The hood over a glass lifter's batteries and pumps has a curved top and flat sides. Design the strip that joins them on the right.

Heights are from the floor, and lengths run rearward from a datum 15 mm behind the front axle. The top sheet ends 280 mm right of the centre line. Its edge follows an arc of 1,478 mm radius about a point at length 1,105 and height -675, from length 223 to 1,102. The side sheet stands 330 mm from the centre line. Its upper edge will be cut to suit your strip, and so will the front sheet.

The hood keeps off rain, gets leaned on, and is lifted off by hand for service. We have plate rolls but no press tools. 150 a year.

The strip has 50 mm to cross sideways, and the drop is free. I take 50 mm, a 45 degree slope: water runs off, and both seams are equally open for welding and grinding.

The top edge curves, so a carelessly drawn strip would be doubly curved and need a press tool. This one is part of a plain cylinder instead, with its straight lines running down the slope. It can be cut flat by laser and put through the rolls once. Seen along the slope, the arc flattens, and a single radius of about 1,915 mm follows it closely enough to weld.

DC01 sheet, 1.9 mm thick, rolls and welds easily, and the curve and the two seams stiffen it. Its ends are square to the machine's length, so the front sheet meets it flat.

The model, in CadQuery:

```python
"""Hood bevel right."""

from math import sqrt
import cadquery as cq

T2 = 1.9
BODY_HALF = 330
HOOD_R, HOOD_Y, HOOD_CREST, HOOD_FRONT, HOOD_REAR = 1478, 1105, 803, 223, 1102  # on the inside of the sheet
HOOD_BEVEL = 50
HOOD_HALF = BODY_HALF - HOOD_BEVEL


def arch(y, drop=0):
    """The point at y on the hood's arch, lowered by drop."""
    return y, HOOD_CREST - HOOD_R + sqrt(HOOD_R ** 2 - (y - HOOD_Y) ** 2) - drop


def bevel_face():
    """The inside of the left bevel: a cylinder whose axis runs down the 45 degree slope."""
    slope = cq.Vector(1, 0, -1).normalized()
    across = cq.Plane(origin=slope * -500, xDir=(0, 1, 0), normal=slope)
    arches = [arch(y, -0.6) for y in (HOOD_FRONT, (HOOD_FRONT + HOOD_REAR) / 2 - 20, HOOD_REAR)]
    front, middle, rear = [(y, (HOOD_HALF + z) / sqrt(2)) for y, z in arches]
    band = cq.Workplane("XY").box(HOOD_BEVEL, 2000, 2000, centered=False).translate((HOOD_HALF, 0, 0))
    return (
        cq.Workplane(across)
        .moveTo(*front)
        .threePointArc(middle, rear)
        .close()
        .extrude(1000)
        .intersect(band)
        .faces("%CYLINDER")
        .val()
    )


def make_hood_bevel_left():
    return cq.Workplane(obj=bevel_face().thicken(T2))


result = make_hood_bevel_left().mirror("YZ")
```
